To lock a tailstock's quill, a stud draws two plugs together beneath it. This is the far plug, the one the stud screws into.

Datum is the vertical plane through the quill's axis. The quill is hardened, 24.99 mm across. The plugs slide in a 20 H7 cross hole whose axis lies 18 mm below the quill's; on this side the body ends 24.7 mm from the datum at the height of the hole's axis, but 23.9 mm at its narrowest, some 7 mm higher, and the plug must stay inside. Slackened, the lock lets the plug move out by 0.3 mm.

The stud is M8 x 1.25 and its tip reaches 23 mm from the datum. A spring, 10.4 mm outside, surrounds it and pushes the plugs apart; its seat here is 10 mm from the datum. The plug must not turn with the stud, must not mark the quill, and must leave a gap to its partner. Pull in the stud is 2 kN normally, up to 5 kN in hard use. 300 a year, oiled.

A scallop cut to the quill's own radius does two jobs: it spreads the grip and it stops the plug from turning. It bears 34 to 50 degrees up from the quill's lowest point, so the plug both pinches the quill and lifts it against its bore.

The plug is turned from free-cutting steel to 19.97 mm, then scalloped. Being softer than the hardened quill, it takes the wear.

It runs from 7 mm to 23.5 mm from the datum. The inner end leaves a 14 mm gap if its partner does the same, and the outer end lies 1.2 mm inside the body at the height of the hole's axis. Where the body is narrowest, the plug is still inside, by 0.4 mm locked and 0.1 mm slack; if it ended at 24 mm, it would stand out there by 0.1 mm locked and 0.4 mm slack. The stud's tip, at 23 mm, keeps its full hold.

A pocket 10.6 mm wide and 3 mm deep seats the spring and keeps it centred, 0.3 mm under the quill. Beyond the pocket the M8 thread runs through to the outer end, so the stud holds in about 12 mm of full thread, some 1.5 times its diameter.

The part in FreeCAD (millimetres):

```python
"""Tapped plug. It lies along z, with the datum at z = 0 and the hole's axis at x = y = 0; up is +x, towards the quill."""

import FreeCAD as App
import Part
from FreeCAD import Vector

BORE = 25
QUILL_D = BORE - 0.01
RUN_PLAY = 0.03
LOCK_DROP = 18
LOCK_BORE, PLUG_GAP = 20, 7  # the scallops bear 34 to 50 degrees up the quill's flanks, which spares the thin wall over the quill's bore
TAPPED_END = 23.5  # the body narrows to 23.9, and the slack lock lets the plug out by 0.3
STUD_D = 8
POCKET_D = 10.6
POCKET_L = 3
EDGE = 0.5
PLUG_D = LOCK_BORE - RUN_PLAY


def end_edges(part):
    """The edges of both end faces."""
    return [e for e in part.Edges if isinstance(e.Curve, Part.Circle)]


end = TAPPED_END
hole = STUD_D
base = Vector(0, 0, PLUG_GAP)

part = Part.makeCylinder(PLUG_D / 2, end - PLUG_GAP, base)
part = part.makeChamfer(EDGE, end_edges(part))
part = part.cut(Part.makeCylinder(hole / 2, end - PLUG_GAP, base))
part = part.cut(Part.makeCylinder(POCKET_D / 2, POCKET_L, base))
quill = Part.makeCylinder(QUILL_D / 2, PLUG_D, Vector(LOCK_DROP, -PLUG_D / 2, 0), Vector(0, 1, 0))
part = part.cut(quill)

result = part.removeSplitter()
Part.show(result)
```
